Operators press this part with a finger, often gloved, to work a small switch on a robot's wrist. The switch stands on a circuit board, which is the datum. A lid lies above it, with its underside at 2.4 mm and its top at 4.4 mm, and has a 9.4 mm hole centred on the switch. The switch must stay free until pressed, and splashes must not get through the hole. The part has to stay in place without glue. Each arm has three, which makes 2,400 a year.

Return spring, seal and button can be one piece if it is soft, so I press it from silicone in a closed mould.

The button is 9 mm across and passes the lid's hole with 0.2 mm all round. A wider collar, 11.6 mm across, can't pass the hole and so keeps the key in. The collar is 2.7 mm high in a 2.4 mm gap. That 0.3 mm of squeeze seals it against the lid and holds it without glue.

Below, the collar becomes a skirt 1 mm thick that stands round the switch. The button's underside is moulded 1.9 mm above the skirt's foot, and the squeeze brings it down to 1.6 mm. The switch must be lower than that to stay free at rest, and must click before the underside has sunk another 0.5 mm, for there the button is flush with the lid. A neck 0.8 mm thick joins button and skirt; both neck and skirt give under a finger and lift the button again. The top ends 0.5 mm above the lid, so a glove can find it.

A skirt that stands on the board all round shuts its air in. A press of 0.5 mm takes up nearly a third of that room, so the air pushes back with some 3 N, and with more once the switch fills part of it. So the skirt's foot has a notch 1 mm wide and 0.5 mm deep, right through the wall, which lets the air out into the gap under the lid. The seal against the lid stays whole.

The model, in CadQuery:

```python
"""Key. Its soft skirt stands round a switch, squeezed between the circuit board and the lid."""

import cadquery as cq

EDGE = 0.3  # fills the inside corner between skirt and button
LEAD_IN = 0.5


def chamfered(profile):
    """The corners (r, z) of a half section; a third number chamfers that corner."""
    corners = []
    for before, (r, z, *size), after in zip(profile[-1:] + profile[:-1], profile, profile[1:] + profile[:1]):
        ways = [cq.Vector(p[0] - r, p[1] - z).normalized() * size[0] for p in (before, after)] if size else [cq.Vector()]
        corners += [(r + w.x, z + w.y) for w in ways]
    return corners


BOARD_THICKNESS = 1.6
LIGHT_HEIGHT = 4
LID_THICKNESS = 2
KEY_D = 9
KEY_FLOOR = 1.9  # above the foot as moulded; 1.6 once squeezed
VENT_WIDTH, VENT_DEPTH = 1, 0.5  # the notch that lets the air out under the skirt's foot

room, r = LIGHT_HEIGHT - BOARD_THICKNESS, KEY_D / 2
profile = [
    (r + 0.3, 0),
    (r + 1.3, 0),
    (r + 1.2, room + 0.3),
    (r, room + 0.3),
    (r - 0.1, room + LID_THICKNESS + 0.8, LEAD_IN),
    (0, room + LID_THICKNESS + 0.8),
    (0, KEY_FLOOR),
    (r + 0.2, KEY_FLOOR, EDGE),
]
key = cq.Workplane("XZ").polyline(chamfered(profile)).close().revolve(360, (0, 0), (0, 1))
vent = cq.Workplane("XY", origin=(0, r + 0.8, 0)).box(VENT_WIDTH, 2, 2 * VENT_DEPTH)  # the middle of the skirt's wall

result = key.cut(vent)
```
